This piece carries the pinion of a robot wrist, so that the servo gives torque only.

Datum: servo output axis, z = 0 on its front lugs, y toward the joint.
- Horn and drive flange: 28 mm across, up to z = 7.55.
- Pinion: 14.9 mm over tips, z 11.7 to 20.1, in a 6701 bearing (18 outside, z 7.7 to 11.7) and a 6700 (15 outside, z 20.3 to 23.3). Tooth force 1,000 N at stall, at z = 16.
- Side plate: on the lugs, 6.35 thick, notch 27.04 wide with 2.5 mm corners, ending at y = 13 and opened to 28.8 mm across round the horn. The servo's raised panel lies in the notch, up to z = 3.5. M2.5 screws pass at x = ±17.3, y = 4.
- Joint shaft: 5.99 mm, at y = 32. Its wheel, 52.3 across, fills z 12 to 20, with a 27 mm magnet down to z = 11. The wheel bearing's inner ring needs a stop at z = 12.
- Sensor board: 24 x 12 x 0.8, long side along y, centre (12, 25.5), underside z = 7.15. Its plug, 4 mm wide, leaves toward +x at y = 18.8.

Greased; 100 yearly.

One piece has to hold both pinion bearings, the centre distance and the sensor, so I mill it from 6061 flat bar.

A 20 mm tower surrounds the pinion. Its bores get smaller upward (17.99, 15.4, 15.02 mm), so both seats can be cut from below in one set-up and stay in line. At stall the upper seat takes 1,000 x 6.3 / 12.1 = 520 N. It has no shoulder, so that bearing is bonded.

The wheel's room, 53.3 mm across, cuts into the tower and opens the upper seat over about a fifth of its round.

A strap runs to the joint shaft, whose 6.02 mm bore fixes the gear centres. It is 3.15 mm thick under the magnet, and a 9 mm nose rises to z = 12 as the wheel's stop. Beside it a pocket takes the board, with a notch for its plug.

Two keys, 2.5 mm deep, drop into the plate's notch with 0.07 mm a side. Retaining compound fills that gap, so that they take the tooth force off the screws.

The part in CadQuery (millimetres):

```python
"""Wrist carrier."""

import cadquery as cq

PLATE_T = 6.35
CLEAR = {2.5: 2.7, 3: 3.4, 4: 4.5}
LEAD_IN = 0.3
CORNER_R = 3.3  # milled inside corners
SERVO_TOP = 13
PANEL_W = 27
LUG_X = 17.3
LUG_Y = 4
UPPER_LUGS = [(s * LUG_X, LUG_Y) for s in (-1, 1)]
RELIEF_W = 28.8  # diameter of the room for the horn and the drive flange
REGISTER_W, REGISTER_R = PANEL_W + 0.04, 2.5  # width and corner radius of the side plate's notch, which takes the keys
MODULE, PINION_TEETH, SHIFT = 0.8, 16, 0.3
RATIO = {"base": 4, "shoulder": 7, "elbow": 7, "forearm roll": 3, "wrist pitch": 4, "tool roll": 1}
TEETH = {axis: PINION_TEETH * ratio for axis, ratio in RATIO.items()}
CENTRES = {axis: MODULE * (PINION_TEETH + teeth) / 2 for axis, teeth in TEETH.items()}
PINION_W = 8.4
WHEEL_AT = 12
BEARINGS = {"606": (6, 17, 6), "F696": (6, 15, 5), "6801": (12, 21, 5), "6001": (12, 28, 8), "6701": (12, 18, 4), "6700": (10, 15, 3)}
SEATS = {size: outside - (0.015 if outside > 18 else 0.01) for size, (_, outside, _) in BEARINGS.items()}  # N7 housings
HUB_AT = 6.75
HUB_FLANGE_T = 0.8
HUB_STEP = 0.15
PINION_STEP = 0.2
BOND = 0.02
INNER_AT = HUB_AT + HUB_FLANGE_T + HUB_STEP
PINION_AT = INNER_AT + BEARINGS["6701"][2]
OUTER_AT = PINION_AT + PINION_W + PINION_STEP
TURRET_TOP = OUTER_AT + BEARINGS["6700"][2]
HORN_ROOM, CARRIER_H, WHEEL_FLOOR = 8.8, 13, WHEEL_AT - 0.5
TURRET_D = 20
TURRET_BORE = 15.4
WHEEL_PLAY = 0.5
CARRIER_HEAD = [(5, -11), (20.6, 3.9), (16.5, 10)]  # half of a pitch carrier's head: chin, ear and waist
CARRIER_R, STRAP_TOP, STRAP_FROM, STRAP_END_W = 2.5, 9.5, 15.5, 12
KEY_PLAY, KEY_H = 0.07, 2.5  # two keys are bedded in the side plate's notch, and take the tooth force
KEY_X, KEY_Y = (9, REGISTER_W / 2 - KEY_PLAY), (7, SERVO_TOP - 0.2)
SENSOR_SIZE = (24, 12)
SENSOR_R = 2.5
SENSOR_PLAY = 0.2
SENSOR_RIM = 1
SENSOR_SOCKET = (6.7, 2.65)
SENSOR_NOTCH_W = 5.6
PITCH_SENSOR = (12, -6.5), PLATE_T + 0.8
SHAFT_D = 6
NOSE_D = 9
OUTER_SEAT = BEARINGS["6700"][1] + BOND


def cylinders(points, d, z0, z1):
    """Flat-ended cylinders along Z."""
    return cq.Workplane(origin=(0, 0, z0)).pushPoints(points).circle(d / 2).extrude(z1 - z0)


def tip_diameter(module, teeth, shift=0):
    return module * (teeth + 2 + 2 * shift)


def wheel_room_d(axis):
    return tip_diameter(MODULE, TEETH[axis], -SHIFT) + 2 * WHEEL_PLAY


def turret_room():
    """The two seats round a pinion and the room for horn and hub.
    The wheel's room opens the outer seat over a fifth of its round; the tooth force points away from there."""
    profile = [
        (0, 0),
        (RELIEF_W, 0),
        (RELIEF_W, HORN_ROOM),
        (SEATS["6701"] + 2 * LEAD_IN, HORN_ROOM),
        (SEATS["6701"], HORN_ROOM + LEAD_IN),
        (SEATS["6701"], PINION_AT),
        (TURRET_BORE, PINION_AT),
        (TURRET_BORE, OUTER_AT),
        (OUTER_SEAT, OUTER_AT),
        (OUTER_SEAT, TURRET_TOP - LEAD_IN),
        (OUTER_SEAT + 2 * LEAD_IN, TURRET_TOP),
        (0, TURRET_TOP),
    ]
    return cq.Workplane("XZ").polyline([(d / 2, z) for d, z in profile]).close().revolve(360, (0, 0, 0), (0, 1, 0))


def sensor_pocket(x, y, floor, top):
    """The pocket that the board is bonded into, with a notch for its plug."""
    length, width = SENSOR_SIZE
    notch = (
        cq.Workplane(origin=(x + width / 2, y - SENSOR_SOCKET[0], floor))
        .rect(width, SENSOR_NOTCH_W)
        .extrude(top - floor)
    )
    return (
        cq.Workplane(origin=(x, y, floor))
        .rect(width + 2 * SENSOR_PLAY, length + 2 * SENSOR_PLAY)
        .extrude(top - floor)
        .edges("|Z")
        .fillet(SENSOR_R + SENSOR_PLAY)
        .union(notch)
    )


def pitch_carrier_outline(x, y):
    """A head round the pinion, and a strap to the cross shaft with the sensor beside it."""
    length, width = (size / 2 + SENSOR_PLAY + SENSOR_RIM for size in SENSOR_SIZE)
    strap = [(x + width, y - length + SENSOR_RIM), (x + width, y + length), (-STRAP_END_W / 2, y + length)]
    points = [*CARRIER_HEAD, *strap, *[(-px, py) for px, py in CARRIER_HEAD[::-1]]]
    return (
        cq.Sketch()
        .polygon([*points, points[0]])
        .vertices("not(<X or >X)")
        .fillet(CORNER_R)
        .reset()
        .vertices("<X or >X")  # the ears
        .fillet(CARRIER_R)
        .reset()
    )


def carrier_keys():
    """The two keys."""
    keys = cq.Workplane(origin=(0, sum(KEY_Y) / 2, PLATE_T - KEY_H))
    between = keys.rect(2 * KEY_X[0], KEY_Y[1] - KEY_Y[0]).extrude(KEY_H)
    return (
        cq.Workplane(origin=(0, sum(KEY_Y) / 2, PLATE_T - KEY_H))
        .rect(2 * KEY_X[1], KEY_Y[1] - KEY_Y[0])
        .extrude(KEY_H)
        .edges("|Z and >Y")
        .fillet(REGISTER_R + 0.2)
        .cut(between)
    )


axis = "wrist pitch"

shaft_at = (0, CENTRES[axis])
(sensor_dx, sensor_dy), sensor_floor = PITCH_SENSOR
sensor_at = (shaft_at[0] + sensor_dx, shaft_at[1] + sensor_dy)
shaft_bore_r = (SHAFT_D + BOND) / 2
shaft_lead_in = cq.Solid.makeCone(shaft_bore_r + LEAD_IN, shaft_bore_r, LEAD_IN, cq.Vector(*shaft_at, PLATE_T))

carrier = (
    cq.Workplane(origin=(0, 0, PLATE_T))
    .placeSketch(pitch_carrier_outline(*sensor_at))
    .extrude(CARRIER_H - PLATE_T)
    .union(carrier_keys())
    .union(cylinders([(0, 0)], TURRET_D, CARRIER_H, TURRET_TOP))
    .cut(turret_room())
    .cut(cylinders([shaft_at], wheel_room_d(axis), WHEEL_FLOOR, TURRET_TOP))
    .cut(cylinders([shaft_at], 2 * (CENTRES[axis] - STRAP_FROM), STRAP_TOP, WHEEL_FLOOR))
    .union(cylinders([shaft_at], NOSE_D, STRAP_TOP, WHEEL_AT))
    .cut(cylinders([shaft_at], SHAFT_D + BOND, PLATE_T, WHEEL_AT))
    .cut(cq.Workplane(obj=shaft_lead_in))
    .cut(cylinders(UPPER_LUGS, CLEAR[2.5], PLATE_T, CARRIER_H))
    .cut(sensor_pocket(*sensor_at, sensor_floor, CARRIER_H))
)

result = carrier
```
